This piece closes one end of an ion pump's element and fixes it in the vacuum body. Datum: the element's centre line and the bracket's outer face; z points into the element, and -x to the body's column.

- Two titanium plates, 58 mm wide (x), have their inner faces at y = ±22. Each is held by M3 screws and nuts at x = ±21, z = 6.5.
- Two insulator cups have 7.8 mm spigots, 2 mm long, at x = ±7.5, y = 0. They are tacked from outside.
- The body's wall is a flat face at x = -36, from z = -2.6 outwards. The floor is at z = -8.6.
- The pocket's inside is at y = ±25.5 and z = -2.6.
- Live tubes at 7 kV begin at z = 14.5, within y = ±14. Keep 3 mm away.

The element weighs about 0.6 kg. In a 300 °C bake the body outgrows it by 0.27 mm at each end. No air may be trapped under the nuts. Make 1,200 a year.

The bracket must hold the plates firmly yet give way in the bake. A channel of 1 mm 304L, laser cut and bent, does both, and it can be tacked to the stainless body.

The channel is 58 mm long and 44 mm wide, so its flanges seat the plates at y = ±22. The flanges are 11.5 mm high: enough for the nuts, and 7.6 mm from the live tubes. A 9 × 1.2 mm slot crosses each screw hole and reaches out from under the nut, so the air escapes. Two 8 mm holes take the cups.

A tab 20 mm wide runs to x = -36 and turns down the wall to z = -6, where it overlaps the wall by 3.4 mm. Slits 2 mm wide and 13 mm long free its root, so about 20 mm can bend. With both ends held, the strain is 3 × 1 × 0.27 / 20² = 0.2%. That is past yield but bearable for a few hundred bakes. Without the slits only 7 mm would bend, at 1.7%.

CAD program (build123d, mm):

```python
"""Bracket."""

from build123d import *

STRIP = 1
CLEAR = {3: 3.4, 4: 4.5, 6: 6.6, 8: 8.4}
BODY_W = 112
WALL_T = 3
CELL_L = 28
CELL_GAP = 8
ANODE_X = 89
STANDOFF_PITCH = 15
SHIELD_SPIGOT = 8
ELEMENT_W = 58
BRACKET_W, BRACKET_FLANGE = CELL_L + 2 * CELL_GAP, 11.5
CATHODE_SCREW_PITCH, CATHODE_SCREW_EDGE = 42, 6.5
VENT_L, VENT_W = 9, 1.2  # lets the air out from under each nut
TAB_W, TAB_H = 20, 6
SLIT_W, SLIT_L = 2, 13  # the tabs flex as the body outgrows the titanium
TAB_X = BODY_W / 2 - WALL_T - ANODE_X
ON_EDGE = (Align.CENTER, Align.MIN)


def channel(length, width, depth, t, r):
    """A sheet bent to a U: its back on z = 0, its length along x."""
    with BuildPart() as part:
        with BuildSketch(Plane.YZ):
            RectangleRounded(width, 2 * depth, r + t, align=ON_EDGE)
            offset(amount=-t, mode=Mode.SUBTRACT)
            Rectangle(width, depth, align=ON_EDGE, mode=Mode.INTERSECT)
        extrude(amount=length / 2, both=True)
    return part.part


with BuildPart() as part:
    add(channel(ELEMENT_W, BRACKET_W, BRACKET_FLANGE, STRIP, STRIP))
    with BuildSketch(Plane.XZ):  # the tab that lies on the body's wall
        with BuildLine():
            FilletPolyline((0, STRIP / 2), (TAB_X - STRIP / 2, STRIP / 2), (TAB_X - STRIP / 2, -TAB_H), radius=1.5 * STRIP)
        trace(line_width=STRIP)
    extrude(amount=TAB_W / 2, both=True)
    with BuildSketch(), Locations((-ELEMENT_W / 2, 0)), GridLocations(0, TAB_W + SLIT_W, 1, 2):
        SlotOverall(2 * SLIT_L, SLIT_W)
    extrude(amount=STRIP, mode=Mode.SUBTRACT)
    with GridLocations(STANDOFF_PITCH, 0, 2, 1):
        Hole(SHIELD_SPIGOT / 2)
    with BuildSketch(Plane.XZ), Locations((0, CATHODE_SCREW_EDGE)), GridLocations(CATHODE_SCREW_PITCH, 0, 2, 1):
        Circle(CLEAR[3] / 2)
        SlotOverall(VENT_L, VENT_W)
    extrude(amount=BRACKET_W, both=True, mode=Mode.SUBTRACT)

result = part.part
```
